Fibre plugs are ruined by dust, so each one ships with a cap that the technician pulls off by finger and puts back whenever the plug is out.

Sizes in mm, with x running into the plug from its nose. The nose is 4.47 square with a round recess, 3.1 across and 3.4 deep. In the middle stands a polished ceramic ferrule, 1.249 across, whose tip is 1.8 in front of the nose. It is sprung and the cap must neither push on the tip nor grip the sides. The ferrule's carrier, 1.9 across, begins at x 3.15. The next plug, also capped, is 6.25 away.

The cap must stay on in a packed bag. It need not be watertight. Make 800,000 a year, as cheaply as possible.

The recess holds the cap, since the ferrule must stay free. A band 3.18 mm across and 0.5 mm long plugs the 3.1 mm recess at its mouth. The 0.08 mm of squeeze suits soft LDPE, which gives without scratching the nose. Beyond the band the plug tapers to 2.9 mm as a guide, and it stops at 2.4 mm, well short of the carrier.

The blind bore is 1.6 mm, 0.18 mm clear of the ferrule all round until the cap is fitted, and flares at its mouth to find the tip. Its floor lies 0.8 mm ahead of the tip.

The bore needs that much room. The band's squeeze passes through the wall and can close the bore under it by up to about the same 0.08 mm, which leaves over 0.13 mm a side. A 1.35 mm bore would be left with 0.01 mm a side. Moulded LDPE varies by more than that, so some caps would grip the ferrule. At the flared end the 1.6 mm bore still leaves 0.5 mm of wall.

Outside, the cap stands 3.9 mm out of the nose. A 4.5 mm flange at the far end gives fingertips an edge to pull on and leaves 1.75 mm to the next cap. It is moulded in a plain two-plate mould, parted behind the flange, with a pin for the bore.

CAD program (CadQuery, mm):

```python
"""Dust cap. Its origin is the shoulder that meets the plug's nose."""

import cadquery as cq

RECESS_D = 3.1
CATCH_X = 8.6
TIP_X = CATCH_X - 10.4
PLAY = 0.1
CAP_OUT = 3.9
CAP_IN = 2.4
CAP_D = 3.5
CAP_FLANGE_D = 4.5
CAP_FLANGE_L = 0.7
CAP_BAND_D, CAP_BAND_L, CAP_BORE = RECESS_D + 0.08, 0.5, 1.6  # the band plugs the nose's recess; the bore leaves the sprung ferrule free, even where the band's squeeze closes it


def revolved(*outline):
    """The solid of an outline of (x, diameter) turned about X."""
    return (
        cq.Workplane("XY")
        .polyline([(x, d / 2) for x, d in outline])
        .close()
        .revolve(360, (0, 0, 0), (1, 0, 0))
    )


neck, floor = CAP_FLANGE_L - CAP_OUT, TIP_X - 0.8
cap = revolved((-CAP_OUT, 0), (-CAP_OUT, CAP_FLANGE_D), (neck, CAP_FLANGE_D), (neck, CAP_D + 0.1), (0, CAP_D),
               (0, CAP_BAND_D), (CAP_BAND_L, CAP_BAND_D), (2 * CAP_BAND_L, RECESS_D - PLAY), (CAP_IN, RECESS_D - 2 * PLAY),
               (CAP_IN, CAP_BORE + 0.3), (CAP_IN - 0.3, CAP_BORE), (floor, CAP_BORE), (floor, 0))

# the flange's outer rim and the root of the neck
result = (
    cap.edges("%CIRCLE")
    .filter(lambda e: e.Center().x < neck - 0.1 or abs(e.radius() - (CAP_D + 0.1) / 2) < 1e-4)
    .fillet(0.3)
)
```
